We need the underside of a drone's front arm, with the leg it lands on. Datum: hinge axis, x along the arm, z = 0 at the top of the motor; the ground is at z -49.5.

The arm is a channel, 11 mm wide outside and 8.6 inside, centred on y -2.3, with its rim at z -13.3. It ends in a 12.4 mm round at the hinge and a 20 mm pod at the motor, which bulges out to cover the leg's top. Its screw bosses, for 1.4 mm screws, end at z -9 at x 31 and 56. The hinge post is 5 mm. The body's face under the hinge is at z -14.6.

The motor's axis is at (78.5, -2.3). Three M1.6 x 5 screws on a 10 mm circle, one at 90°, clamp this part and the pod's floor, whose underside is at z -11.2; their heads may not stand out. The motor's lower bearing, 6.2 mm across, comes through that floor to z -11.4, and its shaft, with a 4 mm clip, turns down to z -12.7. The foot meets the ground 10 mm from that axis, at -27.5° from x, and takes 11 N upward or 10 N sideways.

Also house a 26 x 4 x 0.5 mm antenna, upright and far from the motor, and a 13 x 6.2 mm lamp lens at x 43.5. 100,000 a year, outdoors.

One PC-ABS moulding serves as lid and leg, so the landing load crosses no extra joint before it reaches the motor's screws.

The leg is 5.8 x 10.6 mm at the top and tapers to 3.8 x 6.6 at the sole. It is hollow for 35 mm, with walls of about 1.1 mm and a 1.2 mm sole; the hollow takes the antenna and keeps the leg from sinking. A hollow 30 mm deep would take the antenna too, but would leave the last 6 mm above the sole solid, about 4 mm thick, and they would sink. 10 N over 36 mm is 360 N mm, or about 8 MPa at the top.

The lid is only 1.2 mm thick and would flex at the leg's root. A rib therefore runs from the leg to the nearest motor boss, and a ring rib links all three bosses. This root, not the leg, is the weak spot: if the foot is pushed toward the motor, 5.6 x 2.1 mm of rib on 10.6 x 1.2 mm of lid take the 360 N mm at 30 MPa or more, in sharp corners, and PC-ABS yields at about 50 MPa. A first moulding, screwed to its arm, must stand 10 N that way before the rest are made. The screw heads sink into wells and end flush at z -14.5.

Small lips inside the channel's walls locate the lid. Two tall bosses reach up to the arm's bosses, so that the screws clamp plastic on plastic. An opening at x 43.5 lets the lamp shine down.

The part in CadQuery (millimetres):

```python
"""Front left cover."""

import math
import cadquery as cq

WALL = 1.2
THIN_WALL = 1.0
DRAFT = 1.0
FINE_DRAFT = 0.6
PLAY = 0.1                                              # a side, between mouldings
SMALL_SCREW = dict(clear=1.6, head=3.0)

LENGTH = 78.5           # hinge to motor
OFFSET = -2.3           # of the beam from the hinge
HEEL = (2, -7.8)        # the root's outer corner
SOLE = -49.5
ARM_W = 11
ARM_BOTTOM = -14.5
RAMP = (19.5, 25)
ARM_SEAM = ARM_BOTTOM + WALL
POD_D = 20
MOTOR_SEAT = -10
KNUCKLE_D = 12.4
POST_D = 5
BORE_LEAD_IN = 0.25
COVER_SCREWS, COVER_SEAT, LIGHT_U = (31, 56), -10.2, 43.5
LIGHT_L = 13
LIGHT_W = 6.2
LEG_TURN, LEG_TOP, LEG_SOLE = -27.5, (6.8, 12.6, 10.6), (8.3, 12.1, 6.6)       # inner and outer radius, width
LEG_CORE = 35                                           # leaves a 1.2 sole, which doesn't sink
MOUNT_TURN, MOUNT_SEAT, MOUNT_HEAD, MOUNT_BOSS, MOUNT_RIB = 90, -12.9, 3, 5, 1.6          # the motor's screws clamp the cover too
MOUNT_PCD = 10
MOUNT_THREAD = 1.6
BEARING_FLANGE = 6.2


def slope(angle):
    return math.tan(math.radians(angle))


def polar(r, angle):
    return r * math.cos(math.radians(angle)), r * math.sin(math.radians(angle))


def inset(corners, by):
    """The counterclockwise outline moved inward."""
    points = [cq.Vector(x, y, 0) for x, y in corners]
    moved = []
    for k, p in enumerate(points):
        a = (p - points[k - 1]).normalized()
        b = (points[(k + 1) % len(points)] - p).normalized()
        q = p + cq.Vector(-a.y - b.y, a.x + b.x, 0) * (by / (1 + a.dot(b)))
        moved.append((q.x, q.y))
    return moved


def post(points, d, z0, z1, draft=FINE_DRAFT):
    """Bosses or cored holes, d across at z0, narrowing to z1 by their draft."""
    h, foot, way = abs(z1 - z0), cq.Vector(0, 0, z0), cq.Vector(0, 0, math.copysign(1, z1 - z0))
    if draft:
        solid = cq.Solid.makeCone(d / 2, d / 2 - h * slope(draft), h, foot, way)
    else:
        solid = cq.Solid.makeCylinder(d / 2, h, foot, way)
    return cq.Workplane("XY").pushPoints(points).eachpoint(lambda loc: solid.moved(loc))


def beam_outline():
    """The beam, whose outer side runs from its heel to a tangent on the knuckle."""
    u, v = HEEL
    touch = polar(KNUCKLE_D / 2 - 0.25, math.degrees(math.atan2(v, u) - math.acos(KNUCKLE_D / 2 / math.hypot(u, v))))
    inner = OFFSET + ARM_W / 2
    return [touch, (u, v), (LENGTH, v), (LENGTH, inner), (-3, inner)]


def leg_section(size, z, wall=0.0, r=1.3):
    inner, outer, w = size
    return (
        cq.Sketch()
        .rect(outer - inner - 2 * wall, w - 2 * wall)
        .vertices()
        .fillet(r - wall)
        .moved(cq.Location(cq.Vector((inner + outer) / 2, 0, z)))
    )


def leg_loft(*sections):
    """A ruled body through sections, out from the motor along the leg's turn."""
    plane = cq.Plane(origin=(LENGTH, OFFSET, 0), xDir=(*polar(1, LEG_TURN), 0), normal=(0, 0, 1))
    return cq.Workplane(plane).placeSketch(*sections).loft(ruled=True, combine=False)


def leg_core():
    """The hollow of a leg, which houses an antenna."""
    share = LEG_CORE / (ARM_SEAM - SOLE)
    tip = [a + share * (b - a) for a, b in zip(LEG_TOP, LEG_SOLE)]
    return leg_loft(
        leg_section(LEG_TOP, ARM_SEAM + 2, WALL - 0.1),
        leg_section(tip, ARM_SEAM - LEG_CORE, WALL - 0.1),
    )


def make_arm_cover():
    """Closes the channel from below, and carries the leg and the status light."""
    beam, pod_floor = beam_outline(), MOTOR_SEAT - WALL
    hinge, motor = [(0, 0)], [(LENGTH, OFFSET)]
    mounts = [
        (LENGTH + x, OFFSET + y)
        for x, y in (polar(MOUNT_PCD / 2, MOUNT_TURN + turn) for turn in (0, 120, 240))
    ]
    screws = [(u, OFFSET) for u in COVER_SCREWS]

    cover = (
        cq.Workplane("XY", origin=(0, 0, ARM_BOTTOM))
        .polyline(inset(beam, 0.9)).close()
        .workplane(offset=WALL)
        .polyline(beam).close()
        .loft(ruled=True)
        .union(post(hinge, KNUCKLE_D - 0.1, ARM_SEAM, ARM_BOTTOM))
    )

    cover = (
        cover
        .union(post(motor, MOUNT_PCD + MOUNT_RIB, pod_floor, ARM_SEAM, -DRAFT))     # a ring rib links the three bosses
        .cut(post(motor, MOUNT_PCD - MOUNT_RIB, pod_floor, ARM_SEAM, DRAFT))
        .union(post(motor, POD_D, ARM_SEAM, ARM_BOTTOM, 25))
        .union(post(mounts, MOUNT_BOSS, pod_floor, ARM_SEAM, -DRAFT))
        .cut(post(motor, BEARING_FLANGE + 0.6, pod_floor, pod_floor - 0.5, DRAFT))
    )

    # carries the leg's moment to the nearest boss
    rib = (MOUNT_PCD / 2 - 0.5, LEG_TOP[0] + 0.9, 5.6)
    cover = (
        cover
        .union(leg_loft(
            leg_section(rib, pod_floor, r=1),
            leg_section(rib, ARM_SEAM, -(pod_floor - ARM_SEAM) * slope(DRAFT), r=1),
        ))
        .union(leg_loft(
            leg_section(LEG_TOP, ARM_SEAM),
            leg_section(LEG_SOLE, SOLE + 0.6),
            leg_section(LEG_SOLE, SOLE, 0.5),
        ))
        .cut(leg_core())
        .cut(post(mounts, MOUNT_HEAD + 2 * PLAY, MOUNT_SEAT, ARM_BOTTOM, -DRAFT))
        .cut(post(mounts, MOUNT_THREAD + 0.2, MOUNT_SEAT, pod_floor, 0))
    )

    # locating lips
    start, end = RAMP[1] + 2, LENGTH - POD_D / 2
    reach = ARM_W / 2 - WALL - PLAY - 0.45
    lips = (
        cq.Workplane("XY", origin=(0, 0, ARM_SEAM))
        .pushPoints([((start + end) / 2, OFFSET + way * reach) for way in (1, -1)])
        .rect(end - start, 0.9)
        .extrude(1, taper=DRAFT)
    )

    light = (
        cq.Workplane("XY", origin=(LIGHT_U, OFFSET, ARM_BOTTOM))
        .box(LIGHT_L - 2, LIGHT_W - 1.6, WALL, centered=(True, True, False))
        .edges("|Z")
        .fillet(1.5)
    )

    return (
        cover
        .union(lips)
        .union(post(screws, SMALL_SCREW["head"] + 2 * THIN_WALL, COVER_SEAT + WALL, ARM_SEAM, -DRAFT))
        .cut(post(screws, SMALL_SCREW["head"], COVER_SEAT, ARM_BOTTOM, -DRAFT))
        .cut(post(screws, SMALL_SCREW["clear"], ARM_BOTTOM, COVER_SEAT + WALL, 0))
        .cut(light)
        .cut(post(hinge, POST_D + 2 * PLAY, ARM_BOTTOM, 0, 0))
        .cut(post(hinge, POST_D + 2 * PLAY + 2 * BORE_LEAD_IN, ARM_BOTTOM, ARM_BOTTOM + 2 * BORE_LEAD_IN, 45))
    )


result = make_arm_cover()
```
